People will lift a 5 kg underwater vehicle out of the water by this, and sometimes lean on it. Design for 100 N up and 200 N down at the middle of the grip. It lives outdoors, wet, often salty, and is the first thing a customer touches.

It stands on a 2 mm plastic shell. Under the shell is a metal bar 12 mm thick with two 4.5 mm holes, 96 mm apart, reachable from below. Both feet rest at the same level, which is the datum, in a slot 17 mm wide and 126 mm long. Beside the slot, at the middle of the grip, the shell begins about 3.5 mm up. Leave at least 25 mm over it for fingers, and stay under 45 mm in total height. Volume is 500 a year.

Leaning is the worst case. Taken as a simple beam on its legs, the grip sees 200 x 96 / 4 = 4,800 N mm. An 8 mm round bar has a section modulus of 50 mm³, so the stress is 95 MPa, under half the yield of stainless 304. A 6 mm bar would reach 226 MPa and bend for good.

Stainless suits bare hands, and polishing is all the finish it needs. But 304, the grade now specified, stains and pits in salt water, first in the crevices under the feet and in the threads. The bar must be changed to 316 before any handles are made, and rinsed in fresh water after a salty dive. The yield of 316 is about the same, so the sums above hold. The handle is one piece of bar with two bends of 12 mm radius on the centreline, so there are no welds to rust.

The grip's centreline is 36.5 mm above the feet. That leaves about 29 mm for fingers over the slot's edges and a total height of 40.5 mm. Each foot is drilled and tapped M4, 10 mm deep, so screws come up through bar and shell and nothing shows from above. The thread leaves 2 mm of steel around it.

CAD program (CadQuery, mm):

```python
"""Handle."""

import math
import cadquery as cq

HANDLE_RODS_Z = 169.5
SHELL_WALL = 2
HANDLE_D = 8
HANDLE_SPAN = 96
HANDLE_TOP = 214
HANDLE_BEND = 12
HANDLE_TAP = 10
BAR_H = 12
RECESS_Z = HANDLE_RODS_Z + BAR_H / 2 + SHELL_WALL


def turned(profile):
    """The solid of a half section (radius, z) about Z."""
    return cq.Workplane("XZ").polyline(profile).close().revolve(360, (0, 0), (0, 1))


def lean(height, degrees):
    return height * math.tan(math.radians(degrees))


def tapped_hole(d, pitch, depth):
    """The room of a blind thread that runs down from z = 0, with the tap drill's end."""
    core, floor = (d - pitch) / 2, -depth - 3 * pitch
    return turned([(0, 0), (d / 2, 0), (d / 2, -depth), (core, -depth), (core, floor), (0, floor - lean(core, 31))])


HANDLE_RISE = HANDLE_TOP - RECESS_Z

reach = HANDLE_SPAN / 2
path = (
    cq.Workplane("XZ")
    .moveTo(-reach, 0)
    .lineTo(-reach, HANDLE_RISE - HANDLE_BEND)
    .tangentArcPoint((HANDLE_BEND, HANDLE_BEND))
    .lineTo(reach - HANDLE_BEND, HANDLE_RISE)
    .tangentArcPoint((HANDLE_BEND, -HANDLE_BEND))
    .lineTo(reach, 0)
)
part = cq.Workplane("XY", origin=(-reach, 0, 0)).circle(HANDLE_D / 2).sweep(path)

hole = tapped_hole(4, 0.7, HANDLE_TAP).rotate((0, 0, 0), (1, 0, 0), 180)
for way in (-1, 1):
    part = part.cut(hole.translate((way * reach, 0, 0)))

result = part
```
